Operators drive the truck by hand with a pendant, and it needs a parking place on the body's right side, usable with one hand and gloves.

Datum: the body's side, at the middle of the pendant's underside; x to the right as you face the side, y into the body, z up. The pendant's box is 146 mm wide, 76 mm deep and 104 mm high, and a magnet in its back holds it to the steel side. Below it hangs a grip of 38 mm diameter and 110 mm length, on an axis 41 mm out. A 9 mm cable leaves the grip's lower end and stays connected.

The body has two M5 threads, at x −25, z −60 and x 30, z −160. Keep within 80 mm of the side.

It carries 0.6 kg, plus the odd lean or knock. 400 a year.

The pendant's back must touch the body for its magnet, so the cradle starts below it: a shelf under the box, and a back plate that runs down behind the grip. One bend in 3 mm S235 makes both.

The shelf is 100 mm wide and reaches 70 mm out, a little less than the box, so a gloved hand can get under its edge. A 40 mm eye takes the 38 mm grip from above and stops the pendant from sliding off. The cable stays connected, so a 14 mm slot opens the eye to the front and lets the cable in sideways.

The back plate reaches down 178 mm to cover both threads, with 5.5 mm holes for the screws. Its lower corners are rounded to 20 mm. The piece is small enough to tumble, which takes the sharpness off the eye and slot.

The shelf's two front corners are rounded to 12 mm. While the pendant is in use they stand bare, 70 mm out from the side, and square ones could hurt someone who walks into them. Tumbling would only dull their edges.

CAD program (CadQuery, mm):

```python
"""Pendant cradle. The pendant stands on its shelf, with the grip in the eye. Origin on the side plate, under the pendant."""

import cadquery as cq

CLEAR = {3: 3.4, 4: 4.5, 5: 5.5, 6: 6.6, 8: 9, 10: 11, 12: 13.5, 16: 17.5}  # ISO 273, medium
PENDANT = (146, 76, 104)
PENDANT_Z = 800
GRIP_D = 38
CRADLE_T, CRADLE_W, CRADLE_Z, CRADLE_SCREWS, CRADLE_SLOT = 3, 100, 622, [(-25, 740), (30, 640)], 14

depth = PENDANT[1]
bottom = CRADLE_Z - PENDANT_Z
front = 6 - depth
bend = 2 * CRADLE_T  # outer radius; the inner one is CRADLE_T

cradle = (
    cq.Workplane("YZ")
    .moveTo(0, bottom)
    .lineTo(0, -bend)
    .tangentArcPoint((-bend, 0), relative=False)
    .lineTo(front, 0)
    .lineTo(front, -CRADLE_T)
    .lineTo(-bend, -CRADLE_T)
    .tangentArcPoint((-CRADLE_T, -bend), relative=False)
    .lineTo(-CRADLE_T, bottom)
    .close()
    .extrude(CRADLE_W / 2, both=True)
)
cradle = cradle.edges("|Y").edges("<Z").fillet(20)
cradle = cradle.edges("|Z").edges("<Y").fillet(12)  # the shelf's front corners, bare while the pendant is in use

eye = cq.Workplane("XY").center(0, -depth / 2 - 3).circle((GRIP_D + 2) / 2).extrude(-CRADLE_T)
slot = cq.Workplane("XY").center(0, -depth * 3 / 4).rect(CRADLE_SLOT, depth / 2).extrude(-CRADLE_T)  # lets the cable out
screws = (
    cq.Workplane("XZ")
    .pushPoints([(x, z - PENDANT_Z) for x, z in CRADLE_SCREWS])
    .circle(CLEAR[5] / 2)
    .extrude(CRADLE_T)
)

result = cradle.cut(eye).cut(slot).cut(screws)
```
